A cooling coil stands in front of an oven blower's inlet, and at each end of its fins a side piece must tie the coil's two fin blocks together and stop gas from slipping round them to the wheel. From the middle of the row of tubes, the blocks are 28 mm deep (14 mm each way) and together 479 mm high, one above the other, twelve 10 mm tubes come out of them 40 mm apart, and the inlet plate lies 40 mm behind. The stainless coil is brazed in a vacuum furnace, later sees nitrogen from room temperature to 350 °C, and has round supports 17 mm beyond the ends of the fins; at two to a coil, 240 are needed a year.

Without side pieces, the 26 mm between fins and inlet plate would be open over the coil's whole height, 12,500 mm² on each side, and much of the gas would miss the fins. A flat 1 mm sheet closes this and fits easily inside the supports.

It is 480 mm high, so one piece spans both blocks and holds them in line. It is 53 mm wide, from the front of the fins to 1 mm short of the inlet plate. That gap lets the coil go in without scraping and leaks through only 480 mm².

The twelve holes are 10.5 mm, 0.25 mm clear of the tubes all round. The fins place the tubes, and the sheet need only let all twelve through.

It is stainless 304 like the coil, so it grows at the same rate in the furnace and in use. It lies flat on the end fins and is brazed to them in the same run. The laser cuts it complete.

The model, in FreeCAD:

```python
"""Coil cheek. Ties the two blocks together and ends 1 mm short of the inlet plate, so that the gas goes to the wheel through the fins.
Drawn lying flat, from the middle of the row of tubes: x runs toward the inlet plate, and y up the coil."""

import FreeCAD as App
import Part
from FreeCAD import Vector

SKIN = 1
COIL_Y = 866
INLET_Y = 906
COIL_PASSES = 12
FIN_DEPTH = 28
PIPE = 10
PIPE_BEND = 20

length = FIN_DEPTH / 2 + INLET_Y - COIL_Y - 1
width = 2 * PIPE_BEND * COIL_PASSES

cheek = Part.makeBox(length, width, SKIN, Vector(-FIN_DEPTH / 2, -width / 2, -SKIN / 2))

holes = []
for i in range(COIL_PASSES):
    y = (i - (COIL_PASSES - 1) / 2) * 2 * PIPE_BEND
    holes.append(Part.makeCylinder(PIPE / 2 + 0.25, SKIN + 2, Vector(0, y, -SKIN / 2 - 1)))
cheek = cheek.cut(holes)

result = cheek
Part.show(result)
```
